This plate pushes the plungers of one to three syringes in a laboratory pump. High voltage may be on the needles, so it must insulate; solvents drip on it. 200 a year.

Take the lead screw's axis as datum. The 8 mm screw passes through. Two 10 mm guide rods lie at x ±38, each in a flanged ball bush: 19 mm body, 23 mm long behind a 40 mm flange that lies on the plate's front face, four M4 on a 29 mm circle at 0, 90, 180 and 270 degrees. Behind the plate sits a carriage that backs it up to 19 mm above the axis. It is held by four M4 around each rod, on the same circle but turned 45 degrees.

A 5 mm steel pin, 45 mm long, stands 30 mm out of the rear face at (47, 27). Plungers press with up to 300 N in all, centred up to 57 mm above the axis, on rests up to 56 mm across. Side walls at x ±60 and a deck 36 mm below the axis limit the room.

Plungers press high above the guides, so the plate works as a cantilever above the carriage. The worst moment is 300 x (57 - 19) = 11,400 N mm. A 20 mm plate, 118 mm wide, has a section modulus of 7,870 mm³ and sees 1.4 MPa. That is low enough for PP, which also insulates and resists the solvents.

The width leaves 1 mm to each side wall. The top stands 85 mm above the axis, because the largest plunger rest reaches 57 + 28 mm. The lower edge is 24 mm below the axis, 12 mm clear of the deck.

Both 19 mm bush seats are milled in one set-up, right through. The bushes then stand 3 mm out at the rear and can centre the carriage. A 12 mm hole clears the screw. Sixteen M4 threads run through the full thickness: eight for the bush flanges and eight for the carriage. The pin's hole is reamed to 4.97 mm, 15 mm deep, for a press fit.

The model, in FreeCAD:

```python
"""Pusher plate, lying on its rear face: x runs across and y up from the lead screw's axis, z = 0 is the rear face and z = 20 the front face."""

import math
import FreeCAD as App
import Part
from FreeCAD import Vector

LEAD_IN = 0.5  # chamfer at the mouth of a seat
PUSHER_W = 118
PUSHER_T = 20
PUSHER_TOP = 85
PUSHER_BOTTOM = -24
PUSHER_R = 6
SCREW_WAY_D = 12
ROD_X = (-38, 38)
BUSH_D = 19
BUSH_PCD = 29


def circle_points(pcd, start, centre=(0, 0)):
    """Four places on a bolt circle."""
    return [(centre[0] + pcd / 2 * math.cos(math.radians(a)), centre[1] + pcd / 2 * math.sin(math.radians(a))) for a in range(start, start + 360, 90)]


ROD_PLACES = [(x, 0) for x in ROD_X]
BUSH_SCREWS = [p for centre in ROD_PLACES for p in circle_points(BUSH_PCD, 0, centre)]
CARRIAGE_SCREWS = [p for centre in ROD_PLACES for p in circle_points(BUSH_PCD, 45, centre)]  # these hold the carriage
DOG_PIN = (47, 27)
DOG_PIN_IN = 15
DOG_PIN_TIGHT = 4.97
DOG_PIN_PILOT = 4.8
UP = Vector(0, 0, 1)
DOWN = Vector(0, 0, -1)


def on_face(points, z):
    """Places on a plate's upper face."""
    return [(Vector(x, y, z), DOWN) for x, y in points]


def on_back(points):
    """Places on a plate's lower face."""
    return [(Vector(x, y, 0), UP) for x, y in points]


def holes(work, places, d, depth):
    return work.cut([Part.makeCylinder(d / 2, depth, point, way) for point, way in places])


def lead_ins(work, places, d, size=LEAD_IN):
    return work.cut([Part.makeCone(d / 2 + size, d / 2, size, point, way) for point, way in places])


def seats(work, places, d, depth):
    return lead_ins(holes(work, places, d, depth), places, d)


def blank(width, y0, y1, thickness):
    return Part.makeBox(width, y1 - y0, thickness, Vector(-width / 2, y0, 0))


plate = blank(PUSHER_W, PUSHER_BOTTOM, PUSHER_TOP, PUSHER_T)
top_corners = [e for e in plate.Edges if abs(e.CenterOfMass.y - PUSHER_TOP) < 1e-6 and abs(e.Length - PUSHER_T) < 1e-6]
plate = plate.makeFillet(PUSHER_R, top_corners)
plate = seats(plate, on_face(ROD_PLACES, PUSHER_T), BUSH_D, PUSHER_T)
plate = holes(plate, on_face([(0, 0)], PUSHER_T), SCREW_WAY_D, PUSHER_T)
plate = holes(plate, on_face(BUSH_SCREWS + CARRIAGE_SCREWS, PUSHER_T), 4, PUSHER_T)
plate = seats(plate, on_back([DOG_PIN]), DOG_PIN_TIGHT, DOG_PIN_IN)
plate = holes(plate, on_back([DOG_PIN]), DOG_PIN_PILOT, DOG_PIN_IN + 1)

result = plate
Part.show(result)
```
